On our folding propellers each blade swings about an upright pivot in the hub. Something has to end that swing at 90 degrees either way, before the blade reaches the motor below. That is this part, one for each blade, 800 a year.

Datum: the rotor's axis, with x toward the pivot. The pivot is at x 45. The blade's root is 7.8 thick, with a round end of 31 diameter about the pivot and straight sides 31 apart. It swings between two aluminium hub plates, 4 thick and 12 apart. A round spacer of 41 diameter sits between the plates on the rotor's axis. The plates are at least 17 wide to each side of x up to x 29. They may be drilled, but no screws can be added there.

Allow for a hand pushing a folded blade with 5 N at its tip, 565 from the pivot. The part spins with the rotor, outdoors.

A folded blade's straight side lies at x 45 - 15.5 = 29.5, so that is where the stop's outer face stands. The push of 5 N x 565 mm = 2.8 N m acts about 10 mm from the pivot's line, which makes 280 N. Over 12 x 7.8 mm of contact that is 3 MPa, easy for nylon, and nylon will not dent the blade.

The back is hollowed to 41.4 diameter and stands 0.2 off the spacer, which backs it up once the pegs have given a little. The front is scooped to 32 diameter, so the round root turns freely. The flats left on both sides, from 4 to 16 off the centre line, stop the blade in either direction.

Two pegs of 4 mm pass through the body and reach 3 deep at each end into 4.3 holes in the plates. They hold the stop without screws. Their play is 0.15, less than the 0.2 at the back, so they meet the push first. If one peg takes all 280 N on its two ends, of 12.6 mm² each, that is 11 MPa of shear, and printed PA12 bears about 25. The body is 11.7 high, so that the plates clamp the spacer and not the stop. It is printed in PA12.

The part in OpenSCAD (millimetres):

```openscad
// Lag stop. It lies between the hub plates, against the spacer; the side of a folded blade's root meets its outer face.

$fn = 192;

HUB_GAP = 12;
HUB_D = 42;
HUB_PCD = 31;
PIVOT_R = 45;
BLADE_ROOT_W = 31;
// nylon stops end a blade's swing before it meets the motor's bell
LAG_W = 32;
LAG_PEG_D = 4;
LAG_PEG_L = 3;
LAG_PEG_X = 24;
LAG_PEG_Y = 10;

module profile() {
    x0 = HUB_PCD / 2;
    x1 = PIVOT_R - BLADE_ROOT_W / 2;
    difference() {
        translate([x0, -LAG_W / 2])
            square([x1 - x0, LAG_W]);
        circle(d = HUB_D - 0.6);
        translate([PIVOT_R, 0])
            circle(d = BLADE_ROOT_W + 1);
    }
}

module buffer() {
    linear_extrude(HUB_GAP - 0.3)
        profile();
    for (sy = [1, -1])
        translate([LAG_PEG_X, sy * LAG_PEG_Y, -LAG_PEG_L])
            cylinder(d = LAG_PEG_D, h = HUB_GAP + 2 * LAG_PEG_L);
}

buffer();
```
